A switchgear cradle has an insulating shutter that drops over live contacts. Two springs pull it down, and each needs an anchor on the shutter.

Measured from the shutter's front face, forward:
- The shutter is glass-polyester laminate, 3 thick, with a hole of 4 for the anchor.
- Behind it, 0.2 away, lies a fixed sheet with a slot 8 wide that follows the anchor's travel of 25.
- The spring's line of pull lies 8.6 in front and runs straight down. Its open end hook has 0.6 wire and is 5.8 wide inside.
- A steel flange comes to rest 5 above the anchor's axis, from 5.8 forward.
- Pull: 10 N at most.
- The anchor must not work loose in the laminate.
- 4,000 a year, indoors.

The pull is only 10 N, but it acts 8.6 mm out from a soft sheet, so the foot matters more than the strength. I turn a stepped pin from S235, which is soft enough to rivet. A 4 mm spigot passes through the laminate, and its end is spread to 6 x 1 behind. That head runs in the 8 mm slot with 1 mm to spare on each side.

In front, a collar of 8 diameter spreads the tilt over the sheet and leaves 1 mm under the flange. The collar is 7.8 long, so the neck that follows, 1.6 wide, has its middle at 8.6. The neck is 2.8 in diameter and the end beyond it 4: the spring's hook slips over the end and cannot slide off. At the spigot the bending is 10 x 8.6 = 86 N mm, or 14 MPa.

The model, in CadQuery:

```python
"""Shutter hook."""

import cadquery as cq

PLAY = 0.2  # between the shutter and the fixed sheet behind it
RIVET_HEAD = (2, 1)  # how much wider than its spigot a riveted end is, and how high
SIDE_T = 3
SIDE_REAR = 352
WALL_Y = (304, SIDE_REAR - SIDE_T)
LAMINATE = 3
MASK_Y = WALL_Y[0] - LAMINATE
SHUTTER_Y = MASK_Y - LAMINATE - PLAY
SHUTTER_SPRING_Y = 289.2
NECK = 0.7


def stepped(*steps, start=0, edge=0.3):
    """Half the section of a turned piece along z, from steps (diameter, length), with both ends chamfered."""
    points, z = [], start
    for d, length in steps:
        points += [(d / 2, z), (d / 2, z + length)]
        z += length
    first, last = points[0][0], points[-1][0]
    return (
        cq.Workplane("XZ")
        .polyline([(0, start), (first - edge, start), (first, start + edge), *points[1:-1], (last, z - edge), (last - edge, z), (0, z)])
        .close()
    )


def neck_end(d):
    """The neck for a spring's hook and the end of the pin beyond it."""
    return [(NECK * d, 0.4 * d), (d, 0.4 * d)]


def riveted_pin(spigot, plate, *steps):
    """Its shoulder stands on a plate at z = 0; its spigot is spread behind the plate."""
    wider, high = RIVET_HEAD
    section = stepped((spigot + wider, high), (spigot, plate), *steps, start=-plate - high)
    return section.revolve(360, (0, 0, 0), (0, 1, 0))


result = riveted_pin(4, LAMINATE, (8, SHUTTER_Y - SHUTTER_SPRING_Y - 0.8), *neck_end(4))
```
